We need the top plate of a small indoor tracked robot chassis. It ties four track modules together and is the platform for the user's electronics, up to 2 kg.

Take the plate's middle as datum, x lengthwise. Each module offers a flat tab under the plate, 49 mm long, centred at x = ±86 and flat from y = ±90 to ±102. The modules carry the load on wheels as far out as y = ±145, and the tabs pass that bending into the plate. Each tab has two holes for M3 screws, at x = ±71 and ±101, y = ±94. The screw heads will stand on top.

Users fit boards we can't predict, all with M3 screws, and want a clear flat area of at least 250 x 160 mm. Their leads must come up from below; the plugs measure about 7.5 x 5 mm. Stay within y = ±106. The chassis is carried by children, so weight counts. 2,000 a year.

A flat plate with many holes, at 2,000 a year, suits laser cutting: no tool, and the pattern costs only cutting time. I use 2 mm aluminium 5052. With 20 N in the middle and the floor's support 145 mm out on each side, the bending moment is 20 x 290 / 4 = 1,450 N mm. The section through the cable holes still has about 252 mm of metal, so the stress is under 9 MPa.

The plate is 302 x 204 mm, which leaves 182 mm clear between the screw heads. All screw holes are 3.4 mm. Spare rows follow the module screws at 12 mm pitch, with more holes scattered over the middle. Ten slots 4 mm wide, six across the plate and four diagonal at the corners, let an M3 screw slide to meet an odd board. Three 14 mm holes on the centre line pass the plugs. The corners are cut off by 8 mm and blended, so they don't catch hands. Square edges still would, and the laser leaves burrs that cut fingers and chafe the leads in the cable holes. So after cutting, brushes deburr all edges, those of holes and slots too, and break them by 0.3 mm on both faces. That makes the slots 4.6 mm wide at the faces, where a bare 5.5 mm screw head would bear on only 0.45 mm a side, so screws in the slots need M3 washers.

CAD program (build123d, mm):

```python
"""Deck."""

from build123d import *

SHEET = 2  # thickness
M3_CLEAR = 3.4
DECK_L = 302
DECK_W = 204
DECK_CORNER = 8
DECK_BLEND = 4
EDGE_BREAK = 0.3  # all edges on both faces, brushed after the laser
BOLT_XS, BOLT_Y = (71, 101), 94  # the screws that hold the modules
SPARE_PITCH = 12  # rows of spare holes inboard of those screws
END_X = 141  # corner holes and long slots
PORT_D, PORT_XS = 14, (-88.5, 0, 90.5)  # cable holes
MOUNT_HOLES = [(-128, 36.5), (-106, 14), (-71, 36.5), (-71, 14), (0, 16.5), (0, 57.5), (71, 17.5), (110, 17.5)]  # x, +-y
SLOT_W, LONG_SLOT, SHORT_SLOT, SHORT_SLOT_Y = 4, 116, 42, 55.5
CORNER_SLOT, CORNER_SLOT_AT = 30, (130, 81.5)


def deck_holes():
    front = [(x, BOLT_Y - k * SPARE_PITCH) for x in BOLT_XS for k in range(2)]
    rear = [(-x, BOLT_Y - k * SPARE_PITCH) for x in BOLT_XS for k in range(4)]
    return [(x, s * y) for x, y in [*front, *rear, *MOUNT_HOLES, (END_X, BOLT_Y), (-END_X, BOLT_Y)] for s in (1, -1)]


def deck_slots():
    """x, y, overall length and angle of each slot."""
    x, y = CORNER_SLOT_AT
    return [*[(s * END_X, 0, LONG_SLOT, 90) for s in (1, -1)],
            *[(u, s * SHORT_SLOT_Y, SHORT_SLOT, 90) for u in BOLT_XS for s in (1, -1)],
            *[(e * x, s * y, CORNER_SLOT, -45 * e * s) for e in (1, -1) for s in (1, -1)]]


with BuildPart() as deck:
    with BuildSketch() as plan:
        Rectangle(DECK_L, DECK_W)
        chamfer(plan.vertices(), DECK_CORNER)
        fillet(plan.vertices(), DECK_BLEND)
        with Locations(*[(x, 0) for x in PORT_XS]):
            Circle(PORT_D / 2, mode=Mode.SUBTRACT)
        with Locations(*deck_holes()):
            Circle(M3_CLEAR / 2, mode=Mode.SUBTRACT)
        for x, y, length, angle in deck_slots():
            with Locations((x, y)):
                SlotOverall(length, SLOT_W, rotation=angle, mode=Mode.SUBTRACT)
    extrude(amount=SHEET)
    chamfer(deck.edges().filter_by(Axis.Z, reverse=True), EDGE_BREAK)

result = deck.part
```
